- Shuts off a blower before water from a robot's dirty tank can reach it.
- Datum: mouth of an upright air pipe, 32 mm outside, 28 mm inside; the part stands on it and lifts off by hand.
- Float: a loose ball, 30 mm, 8 g. It must lie free below a seat, rise with the water and close the seat.
- Filter: a foam sock, 4 mm thick, for a frame 38 × 76 mm and 43 mm deep. It also closes the frame's lower end.
- The working water level is 53 mm below the datum; the ball must not float there.
- Room: tank lid 29 mm above the datum; a wall 67 mm from the pipe's axis on the frame's side. The part leaves through a mouth 168 × 92 mm.
- Suction 10 kPa; dirty water, daily rinsing.
- 150 a year.

There are only 29 mm above the pipe, so the ball cannot sit on top of it. It hangs in an open frame beside the pipe, 43 mm from its axis, and a hollow head 24 mm high carries the air across. A closed duct with ribs and a seat in one piece would need a complicated mould; printed nylon needs none.

The head is 19.2 × 33.2 mm inside, 637 mm², against 616 mm² in the pipe, so it does not throttle the air. The seat, at 452 mm², is the narrowest place.

The frame ends 43 mm down, 10 mm above the working level. Four ribs guide the ball with about 2 mm of play, so air passes all round it. The seat is a 24 mm hole: at 10 kPa the closed ball is held by 4.5 N. The lower ring is 31 mm wide inside, so the ball goes in from below before the sock. A sleeve, 20 mm long with a 32.4 mm bore, slips over the pipe.

The ball floats about 16 mm deep and shuts when the water stands 8 mm below the pipe's mouth. The sleeve's end is then 12 mm under water, and without a seal 10 kPa would draw water up the 0.2 mm gap round the pipe and past the ball to the blower. So an O-ring, 32 × 2 mm, of soft EPDM (50 Shore A), lies in a groove halfway up the sleeve. The groove is 35.2 mm across: it squeezes the ring by a fifth, and leaves 1.4 mm of the sleeve's wall. A flat ring on the pipe's mouth would not do: the part's weight lies 23 mm from the pipe's axis, outside the pipe, so the part leans in its play, and such a ring could gape by 0.6 mm.

The O-ring presses on the pipe with about 60 N all round; greased, it slides off with less than 20 N, which a hand can pull. The grease must be silicone, for mineral grease swells EPDM. The pipe's designer is asked for a 1 mm bevel round the outside of the mouth, so that its edge does not cut the ring.

The model, in FreeCAD:

```python
"""Float cage. Sits on the air pipe's mouth, at z = 0. Beside the pipe, an open frame spreads the foam, and four ribs guide the ball to its seat: the air passes all round the ball."""

import FreeCAD as App
import Part
from FreeCAD import Vector

SUCTION_D = 32
PIPE_WALL = 2
CAGE_X = 43
CAGE_D = 38
CAGE_RUN = 38
CAGE_L = 43
CAGE_HEAD = 24
BALL_SEAT = 24
SEAL_GROOVE = (35.2, 2.8)  # diameter and width, for an O-ring 32 x 2 that seals the sleeve on the pipe
SIDES = (1, -1)


def rod(d, z0, z1, at=(0, 0)):
    """A round boss along z."""
    return Part.makeCylinder(d / 2, z1 - z0, Vector(*at, z0))


def bore(part, d, z0, z1, *places):
    """Holes along z."""
    for at in places or [(0, 0)]:
        part = part.cut(rod(d, z0, z1, at))
    return part


def block(w, d, z0, z1, at=(0, 0)):
    """A box centred on a point in plan."""
    return Part.makeBox(w, d, z1 - z0, Vector(at[0] - w / 2, at[1] - d / 2, z0))


def four(x, y, at=(0, 0)):
    return [(at[0] + s * x, at[1] + t * y) for s in SIDES for t in SIDES]


def slot(run, d, z0, z1, at=(0, 0), rotation=0):
    """An upright slab with round ends, their centres run apart."""
    h, r = run / 2, d / 2
    a, b, c, e = Vector(-h, -r, 0), Vector(h, -r, 0), Vector(h, r, 0), Vector(-h, r, 0)
    outline = Part.Wire([
        Part.LineSegment(a, b).toShape(),
        Part.Arc(b, Vector(h + r, 0, 0), c).toShape(),
        Part.LineSegment(c, e).toShape(),
        Part.Arc(e, Vector(-h - r, 0, 0), a).toShape(),
    ])
    slab = Part.Face(outline).extrude(Vector(0, 0, z1 - z0))
    slab.Placement = App.Placement(Vector(*at, z0), App.Rotation(Vector(0, 0, 1), rotation))
    return slab


def cage_slab(z0, z1, grow=0):
    return slot(CAGE_RUN, CAGE_D + 2 * grow, z0, z1, cage, 90)


t, middle, cage, rib, reach = 2.4, (CAGE_X / 2, 0), (CAGE_X, 0), 7, 12.5

ring = cage_slab(-CAGE_L, -CAGE_L + t).cut(cage_slab(-CAGE_L, -CAGE_L + t, -rib / 2))
bars = [block(rib, t, -CAGE_L, 0, at) for at in four((CAGE_D - rib) / 2, reach, cage)]
for s in SIDES:
    bars.append(rod(rib / 2 - 0.5, -CAGE_L, 0, (CAGE_X, s * (CAGE_RUN + CAGE_D - rib / 2) / 2)))
head = ring.multiFuse(bars + [cage_slab(0, t)])
head = head.fuse(slot(CAGE_X, CAGE_D, 0, CAGE_HEAD, middle))
head = head.cut(slot(CAGE_X, CAGE_D - 2 * t, t, CAGE_HEAD - t, middle))
head = head.fuse(rod(CAGE_D, -20, 0))
head = bore(head, SUCTION_D + 0.4, -20, 0)
head = bore(head, SEAL_GROOVE[0], -10 - SEAL_GROOVE[1] / 2, -10 + SEAL_GROOVE[1] / 2)  # halfway up, where the part's lean shifts the ring least
head = bore(head, SUCTION_D - 2 * PIPE_WALL, 0, t)
head = bore(head, BALL_SEAT, 0, t, cage)

result = head.removeSplitter()
Part.show(result)
```
